We need one pin for five joints on a demolition robot: two where the blade's arms pivot, two at the blade's cylinder and one at the cylinder that tilts the head.

Every joint is alike. A bronze-bushed eye, 50 wide with a 40 mm bore, swings between two lugs. The lugs are 20 thick, bored 40.2, and measure 92 over their outer faces. On one outer face lies a keeper bar, 6 thick, whose straight edge runs 14 from the pin's axis. It has to stop the pin from turning and from sliding out.

The hardest joint is at the blade's cylinder, which can push with 134 kN. The eyes swing slowly, under load, in wet grit, with grease fed through the bush. Mechanics must be able to draw the pin in the yard. 200 a year.

Shear is mild: 134 kN over two sections of 1,253 mm² is 53 MPa. Bending decides. Half the load acts 23.5 mm from the middle of each lug, which gives 1.57 kN m and about 250 MPa. With grit in the joint, the surface must be hard as well. So it is 42CrMo4, turned, induction hardened and ground.

Ground to 39.94, it runs with 0.06 mm in the bush and slides out of the lugs by hand. Both ends have 1.5 mm chamfers to find the far lug.

It is 106 long: 92 through the lugs and 14 beyond, for the keeper. A slot there, 6.5 wide, has its flat floor 13.8 from the axis, so the keeper's edge clears it by 0.2. One slot stops both turning and sliding, and all but 0.2 mm of it lies outside the lugs.

The part in OpenSCAD (millimetres):

```openscad
// Clevis pin.

$fn = 96;

RUN = 0.06;  // a pin or rod under its bush
PIN = 40;
PIN_END = 14;  // a pin stands out of its lug, and the keeper enters it so far
KEEPER_BITE = 6;
KEEPER_T = 6;
CLEVIS_GAP = 26;  // half the gap between two lugs
LUG_T = 20;
CLEVIS_SPAN = 2 * (CLEVIS_GAP + LUG_T);

// Depth of the slot's floor from the axis, and its two flanks along the pin.
slot_floor = PIN / 2 - KEEPER_BITE - 0.2;
flanks = [CLEVIS_SPAN - 0.2, CLEVIS_SPAN + KEEPER_T + 0.3];

module shaft(d, length, edge = 1) {
    rotate_extrude()
        polygon([
            [0, 0], [d / 2 - edge, 0], [d / 2, edge],
            [d / 2, length - edge], [d / 2 - edge, length], [0, length]
        ]);
}

difference() {
    shaft(PIN - RUN, CLEVIS_SPAN + PIN_END, 1.5);
    translate([slot_floor, -50, flanks[0]])
        cube([50 - slot_floor, 100, flanks[1] - flanks[0]]);
}
```
